Two of these make one folding propeller that turns anticlockwise, seen from above, on a crop-spraying drone; six are fitted to each aircraft and 1,800 are made a year. The blade swings on a pivot 37.5 mm from the rotor's axis, in a gap of 12.2 mm, on a brass bush 14 mm across and 12 mm high with a 30 mm flange, 2 mm thick, at mid-height. Each blade lifts 59 N at 3,140 rpm and 125 N at 4,600 rpm, and the next rotor, equally large, has its axis 988 mm away. Expect dust, chemicals, sun, and breakages that the user mends.

Blades that users break should be cheap and alike, so I mould them in glass-filled nylon over the bush. The tip is 419 mm from the pivot, which makes a 913 mm propeller and leaves 75 mm to the next one.

The pitch angle falls from 18° near the root to 6.5° at the tip, an advance of 0.29 to 0.35 m a turn from 105 mm outward. The chord goes from 60 mm to 15 mm and the thickness from 6.2 mm to 1.6 mm. From 150 mm outward, the section is fuller toward the leading edge, which moves the mass forward, against flutter.

The root is a 36 mm disc, 12 mm thick at its boss. The bush's flange splits that into two 5 mm walls, which mould more soundly. With about 0.09 kg centred 0.2 m out, the pull at 4,600 rpm is 4.2 kN. Over 200 mm² beside the bush that is 21 MPa on average, more at its edge, so it needs a spin test.

CAD program (build123d, mm):

```python
"""Anticlockwise blade. The origin is on the pivot, 37.5 mm from the rotor's axis, at the root's mid-height; x runs out to the tip and z is up."""

import functools
import math
from build123d import *

BLADE_ROOT_T = 12
BLADE_ROOT_D = 36
BLADE_ROWS = [(8, 14, -14, 0, 6.2, 0), (24, 16, -16, 2, 6.2, 0), (45, 19, -21, 11, 6.2, 0), (72, 26, -29, 18, 6.2, 0), (105, 29, -31, 18, 6.2, 0), (150, 27, -28, 15, 6, -1),
              (215, 24, -24, 12.5, 6, -3), (290, 20, -20, 9.5, 4.8, -6), (360, 15, -16, 8, 3.2, -9), (401, 10, -13, 7, 2, -11), (419, 5, -10, 6.5, 1.6, -12)]
BLADE_CAMBER, BLADE_EDGE, BLADE_SHANK, BLADE_BOSS_D, BLADE_RIM_T = 0.035, 1, 24, 28, 7
BLADE_OUTER = 150  # from here out the section carries its mass toward the leading edge, against flutter
BLADE_FULLNESS = {"shank": [(0.07, 0.8), (0.33, 1), (0.75, 0.95)], "inner": [(0.08, 0.62), (0.3, 1), (0.65, 0.66)], "outer": [(0.08, 0.8), (0.3, 1), (0.65, 0.35)]}  # shares of chord and thickness
BUSH_D = 14
BUSH_FLANGE = (30, 2)
CUT = Mode.SUBTRACT


def sin(a):
    return math.sin(math.radians(a))


def cos(a):
    return math.cos(math.radians(a))


def tan(a):
    return math.tan(math.radians(a))


def outline(points, radius=0):
    """A face through (x, y) or (x, y, corner radius)."""
    corners = []
    for a, b, c in zip([points[-1], *points], points, [*points[1:], points[0]]):
        p, r = Vector(b[:2]), b[2] if len(b) > 2 else radius
        u, v = (Vector(a[:2]) - p).normalized(), (Vector(c[:2]) - p).normalized()
        half = u.get_angle(v) / 2
        corners.append([p + u * (r / tan(half)), p + (u + v).normalized() * (r / sin(half) - r), p + v * (r / tan(half))] if r else [p])
    edges = []
    for corner, following in zip(corners, [*corners[1:], corners[0]]):
        edges += [Edge.make_three_point_arc(*corner)] if len(corner) == 3 else []
        edges.append(Edge.make_line(corner[-1], following[0]))
    face = Face(Wire(edges))
    return face if face.normal_at().Z > 0 else -face


def turned(profile, axis=Axis.Z):
    """A solid of revolution through (radius, place along the axis)."""
    across = Vector(0, 1, 0) if axis == Axis.X else Vector(1, 0, 0)
    return Solid.revolve(Face(Wire.make_polygon([across * r + axis.direction * h for r, h in profile])), 360, axis)


def blade_plane(row):
    x, _, _, pitch, _, rise = row
    return Plane((x, 0, rise), x_dir=(0, cos(pitch), sin(pitch)), z_dir=(1, 0, 0))


def camber_line(row, t):
    """From the leading edge (t = 0) to the trailing edge (1)."""
    x, lead, trail, *_ = row
    return Vector(lead + (trail - lead) * t, 4 * BLADE_CAMBER * (lead - trail) * min(1, x / 72) * t * (1 - t))


def blade_section(row):
    """A cambered aerofoil with a narrow land at each edge; the shank is fuller."""
    x, thick = row[0], row[4]
    stations = [(0, 0), *BLADE_FULLNESS["shank" if x <= BLADE_SHANK else "inner" if x < BLADE_OUTER else "outer"], (1, 0)]
    faces = [[camber_line(row, t) + Vector(0, s * (BLADE_EDGE + (thick - BLADE_EDGE) * full) / 2) for t, full in stations] for s in (1, -1)]
    top, under = [Edge.make_spline(points, parameters=[0, 0.16, 0.4, 0.7, 1]) for points in faces]
    return blade_plane(row) * Face(Wire([top, Edge.make_line(faces[0][-1], faces[1][-1]), under, Edge.make_line(faces[1][0], faces[0][0])]))


@functools.cache
def blade_form():
    with BuildPart() as blade:
        loft([blade_section(row) for row in BLADE_ROWS])
        r, boss, h, rim = BLADE_ROOT_D / 2, BLADE_BOSS_D / 2, BLADE_ROOT_T / 2, BLADE_RIM_T / 2
        half = [(r, 0.7, 0), (r - 0.15, rim, 0), (boss + 1, rim + 0.2, 3), (boss, h, 0), (0, h, 0)]
        revolve(Plane.XZ * outline([*[(x, -z, blend) for x, z, blend in half[::-1]], *half]), Axis.Z)
    return blade.part


def bush_profile():
    r, h, rim, side = BUSH_D / 2, BLADE_ROOT_T / 2, BUSH_FLANGE[0] / 2, BUSH_FLANGE[1] / 2
    return [(r, h), (r, side), (rim, side), (rim, -side), (r, -side), (r, -h)]


with BuildPart() as blade:
    add(blade_form())
    add(turned([(0, BLADE_ROOT_T / 2), *bush_profile(), (0, -BLADE_ROOT_T / 2)]), mode=CUT)

result = blade.part
```
